A round belt under a robot's bucket runs over an idler disc, and this shaft carries the disc. Positions are in mm along the shaft, from the outer face of the first bearing post.

- Two ball bearings of 6 bore lie at −1.1 to 3.9 and at 46.6 to 51.6. The shaft turns in them.
- The disc's hub lies at 10.8 to 23.3. Its bore is 6 across, with a flat 2.52 from the axis, and a set screw bears on that flat.
- Clamping collars of 6 bore sit outside the bearings, at −9.2 to −1.2 and 51.7 to 59.7.
- The belt pulls with 60 N, square to the shaft, at 21.8.
- Speed is about 55 rpm, indoors.
- The bearings and collars are pushed on by hand from the ends.
- One is needed a year.

Bearings and hub both ask for a true 6 mm diameter. Ground 42CrMo4 bar is sold to that fit, at 5.98 mm, so the round surface needs no work. The bar is faced to length and milled flat along one side.

The flat lies 2.5 mm from the axis, 0.02 inside the hub's own. It runs the full length, so one cut does it and the hub can slide to its place from either end.

The belt's 60 N acts between bearings 47.7 mm apart, 20.4 from the first one's middle. The bending moment is 60 × 20.4 × 27.3 / 47.7 = 700 N mm. On the flattened section that gives about 40 MPa, which is low for this steel.

Chamfers of 0.8 mm at both ends help the shaft find its bearings. It is 101.5 mm long and passes both collars.

The model, in build123d:

```python
"""Idler shaft. z runs along it from its first end, which lies at -16.5 on the brief's scale; the other end lies at 85."""

import math
from build123d import *

EDGE, LEAD_IN = 0.3, 0.8  # chamfers: on any turned edge, and where a shaft has to find its bore
BORE = 6
SHAFT = 5.98
FLAT = 2.5
IDLER_U = (94, 195.5)  # the shaft's ends on the robot's own scale, where the first post's outer face lies at 110.5


def run_of(points, aside=0.0):
    """Lines through the points, with an arc at each one that has a radius; aside shifts the run to its left."""
    spots, edges = [Vector(*p[:2]) for p in points], []
    ways = [(b - a).normalized() for a, b in zip(spots, spots[1:])]
    left = [Vector(-w.Y, w.X) for w in ways]
    here = spots[0] + left[0] * aside
    for k in range(1, len(points) - 1):
        corner = spots[k] + (left[k - 1] + left[k]) * (aside / (1 + left[k - 1].dot(left[k])))
        turn = math.atan2(ways[k - 1].cross(ways[k]).Z, ways[k - 1].dot(ways[k]))
        radius = points[k][2] - math.copysign(1, turn) * aside if len(points[k]) > 2 else 0
        back = radius * abs(math.tan(turn / 2))
        edges.append(Edge.make_line(here, corner - ways[k - 1] * back))
        here = corner + ways[k] * back
        if radius:
            edges.append(Edge.make_tangent_arc(corner - ways[k - 1] * back, ways[k - 1], here))
    return edges + [Edge.make_line(here, spots[-1] + left[-1] * aside)]


def facing_up(edges):
    face = Face(Wire(edges))
    return face if face.normal_at().Z > 0 else -face


def outline(*points):
    """A face from its corners, (x, y) or (x, y, radius)."""
    start = ((points[0][0] + points[-1][0]) / 2, (points[0][1] + points[-1][1]) / 2)
    edges = run_of([start, *points, start])
    return facing_up([Edge.make_line(edges[-1] @ 0, edges[0] @ 1), *edges[1:-1]])


def steps(*lands, edge=EDGE):
    """The outer line (r, z) of a turned piece from its lands (diameter, end), starting at z = 0; outer corners are chamfered."""
    line, start = [], 0
    for k, (d, end) in enumerate(lands):
        rises, falls = k == 0 or lands[k - 1][0] < d, k == len(lands) - 1 or lands[k + 1][0] < d
        cut = edge if end - start > 2.5 * edge else 0
        line += [(d / 2 - cut, start), (d / 2, start + cut)] if rises and cut else [(d / 2, start)]
        line += [(d / 2, end - cut), (d / 2 - cut, end)] if falls and cut else [(d / 2, end)]
        start = end
    return line


def turned(line, bore=0, lead=EDGE):
    """The half section of a turned piece, ready to revolve about z; its bore has a lead-in at both ends."""
    r, end = bore / 2, line[-1][1]
    cut = lead if bore and min(line[0][0], line[-1][0]) - r > lead + EDGE else 0
    inner = [(r + cut, end), (r, end - cut), (r, cut), (r + cut, 0)] if cut else [(r, end), (r, 0)]
    return Plane.XZ * outline(*line, *inner)


length = IDLER_U[1] - IDLER_U[0]

with BuildPart() as shaft:
    revolve(turned(steps((SHAFT, length), edge=LEAD_IN)))
    with Locations((FLAT, 0, 0)):
        Box(BORE, BORE, length, align=(Align.MIN, Align.CENTER, Align.MIN), mode=Mode.SUBTRACT)

result = shaft.part
```
